- Links the end of a gantry's upper frame to an outlying corner post, in line with the frame's front.
- Datum: the frame's end plate, upright and 200 mm square, to which the beam is joined for good. Its lower edge is 1,915 mm above the floor.
- The post's axis is 970 mm from the datum and its far face 1,070 mm. A 6 mm plate will close the beam's end, flush with that face.
- The beam rests on a pad whose top is 1,935 mm above the floor. Its front face lies flush with the end plate's front edge.
- Worst load: the carriage drive's full thrust, 2.5 kN, level and across the beam at the post.
- Quantity: 6 a year.

Held at the frame, the beam is a cantilever with 2.5 kN × 970 mm = 2.4 kN m at its root. A 150 × 150 × 4 mm box section has a modulus of about 110,000 mm³, which gives 22 MPa.

The 150 mm size also suits the end plate. From the pad's 1,935 mm the section reaches 2,085 mm, so 20 mm of plate remain below it and 30 mm above for the welds. With the fronts flush, 50 mm remain behind.

No screw is tapped into this beam, so 4 mm of wall is enough and saves weight at the far end of the frame. It is S235 tube sawn to 1,064 mm; the 6 mm closing plate brings it to 1,070. A 4 mm hole in the rear face vents it during welding.

The model, in build123d:

```python
"""Extension beam."""

from build123d import *

V = Vector
RIGHT = V(1, 0, 0)
BACK = V(0, 1, 0)
ON_BASE = (Align.CENTER, Align.CENTER, Align.MIN)
BIG = (200, 200, 6)
MID = (150, 150, 6)
LIGHT_MID = (*MID[:2], 4)
VENT = 4
CAP = 6
FAR = V(3800, 100)
HALF = BIG[0] / 2
STUB_END, EXTENSION_END = 2830, FAR.X + HALF


def facing(point, way):
    """A place whose z axis points along way."""
    return Plane(V(point), z_dir=way).location


def drill(d, way, depth, mouths, origin=(0, 0, 0)):
    """Holes in the piece being built, whose origin lies at origin."""
    with Locations(*[facing(V(p) - V(origin), way) for p in mouths]):
        Cylinder(d / 2, depth, align=ON_BASE, mode=Mode.SUBTRACT)


axis = "X"
section = LIGHT_MID
length = EXTENSION_END - CAP - STUB_END
vented = True

width, height, wall = section
plane, a, b = {"X": (Plane.YZ, width, height), "Y": (Plane.ZX, height, width), "Z": (Plane.XY, width, height)}[axis]
with BuildPart() as tube:
    with BuildSketch(plane):
        RectangleRounded(a, b, 2 * wall)
        RectangleRounded(a - 2 * wall, b - 2 * wall, wall, mode=Mode.SUBTRACT)
    extrude(amount=length)
    if vented:
        out = BACK if axis == "X" else RIGHT
        drill(VENT, -out, wall, [plane.z_dir * min(length / 2, 360) + out * (width / 2)])

result = tube.part
```
